A robot vacuum of 3.3 kg rolls on two driven wheels. This is the hard middle of one, between the gearbox shaft and the soft tyre. Positions run along the axle from the wheel's free face (0) toward the gearbox.

Requirements:
- Tyre: 70 outside, 16.5 wide, rubber-like, bore 59 at the middle and 58.6 at the edges. It must never creep round.
- Shaft: steel, 4 diameter, with a hexagon head 7 across flats. The head fills 2.5 to 8.5, and the shaft goes on to the gearbox.
- The gearbox has a round boss, 12.4 across, whose face is at 16.5, with a 6.75 opening round the shaft. Hair must be kept from that opening.
- Torque up to 0.5 N m both ways; the whole robot may rest on one wheel (32 N).
- Household dust and damp. 120,000 a year.

The hexagon head carries the torque, so the hub has a matching socket, 8.5 deep and 7.2 across flats at its mouth, tapering with the draft. Each of its six corners presses square on a flat, with a lever of half a side, 2 mm. At 0.5 N m that is about 500/(6 × 2) = 42 N. Over the head's 6 mm of length and some 1 mm of width it makes 7 MPa, which ABS bears easily. Beyond the socket a 3.94 bore is pressed onto the 4 mm shaft for 7.7 mm and holds the wheel straight.

The section is a thin rim on a 2 mm web at mid-width, stiffened by six ribs on the free side. Most walls stay near 2 and cool evenly. The rim is crowned by 0.2, and the mould parts on that crown, where the tyre hides both the line and the gate. The tyre is moulded on in a TPE grade that bonds to ABS, so it cannot creep as a stretched ring might. The rim is smooth, and only this bond keeps the tyre from turning: a TPE made for PP would not do.

Toward the gearbox a neck, 8.4 across, ends 0.3 short of the boss. It covers the 6.75 opening and leaves hair only a narrow gap.

CAD program (build123d, mm):

```python
"""Wheel hub."""

import math
from build123d import *

WALL, DRAFT, PLAY = 2.0, 0.6, 0.3
FILLET = 1.0
SHAFT_D = 4
HEAD_AF = 7
TYRE_W = 16.5
RIM_R = 29.5
HUB_SOCKET = 8.5


def polar(radius, degrees, about=(0, 0)):
    return about[0] + radius * math.cos(math.radians(degrees)), about[1] + radius * math.sin(math.radians(degrees))


def outline(corners, inset=0.0, z=0.0):
    """A closed sketch through corners (x, y) or (x, y, radius), anticlockwise, offset inward by inset."""
    spots, runs = [Vector(c[0], c[1], z) for c in corners], []
    for k, corner in enumerate(corners):
        a, b = (spots[k] - spots[k - 1]).normalized(), (spots[(k + 1) % len(spots)] - spots[k]).normalized()
        inward = Vector(-a.Y - b.Y, a.X + b.X) / (1 + a.dot(b))
        tip, hand = spots[k] + inward * inset, math.copysign(1, a.cross(b).Z)
        if len(corner) > 2 and corner[2]:
            r = max(corner[2] - hand * inset, 0.2)
            reach = r * abs(a.cross(b).Z) / (1 + a.dot(b))
            runs.append((tip - a * reach, tip + (inward - inward.normalized()) * (hand * r), tip + b * reach))
        else:
            runs.append((tip,))
    edges = []
    for run, following in zip(runs, runs[1:] + runs[:1]):
        edges += [Edge.make_three_point_arc(*run)] if len(run) > 1 else []
        edges += [Edge.make_line(run[-1], following[0])] if (run[-1] - following[0]).length > 1e-6 else []
    return Wire(edges)


def lean(height, draft=DRAFT):
    return abs(height) * math.tan(math.radians(draft))


def pad(corners, z0, z1, draft=DRAFT, inset=0.0, on=Plane.XY):
    """An outline extruded from z0 to z1; it narrows toward z1 by the draft."""
    if not draft:
        return on * Solid.extrude(Face(outline(corners, inset, z0)), (0, 0, z1 - z0))
    return on * Solid.make_loft([outline(corners, inset, z0), outline(corners, inset + lean(z1 - z0, draft), z1)], ruled=True)


def rib(a, b, thick, z0, z1, draft=DRAFT, on=Plane.XY):
    """A straight wall from a to b, with that thickness at its root z0."""
    across = Vector(a[1] - b[1], b[0] - a[0]).normalized() * (thick / 2)
    return pad([(p.X, p.Y) for p in (Vector(*a) - across, Vector(*b) - across, Vector(*b) + across, Vector(*a) + across)], z0, z1, draft, on=on)


def section_rz(profile):
    """A sketch in the plane through the z axis, from corners (r, z) or (r, z, radius)."""
    return Plane.XZ * Face(outline(profile))


def join(*solids):
    add(list(solids))


def cut(*solids):
    add(list(solids), mode=Mode.SUBTRACT)


def hexagon(across_flats):
    return [polar(across_flats / math.sqrt(3), 60 * k) for k in range(6)]


def rim_line():
    return [(RIM_R - 0.2, 0), (RIM_R, TYRE_W / 2), (RIM_R - 0.2, TYRE_W)]


mid, socket = TYRE_W / 2, HUB_SOCKET
with BuildPart() as hub:
    revolve(section_rz([(0, 0), (5.9, 0), (6, mid - 1, FILLET), (RIM_R - 2.1, mid - 1, FILLET), (RIM_R - 1.9, 0), *rim_line(),
                        (RIM_R - 1.9, TYRE_W), (RIM_R - 2.1, mid + 1, FILLET), (6, mid + 1, FILLET), (5.9, socket + WALL),
                        (4.3, socket + WALL, FILLET), (4.2, TYRE_W - PLAY), (0, TYRE_W - PLAY)]), Axis.Z)
    join(*[rib(polar(5.5, a), polar(RIM_R - 1, a), 1.3, mid - 0.5, 1.5) for a in range(0, 360, 60)])
    cut(pad(hexagon(HEAD_AF + 0.2), 0, socket))
    Hole(SHAFT_D / 2 - 0.03)

result = hub.part
```
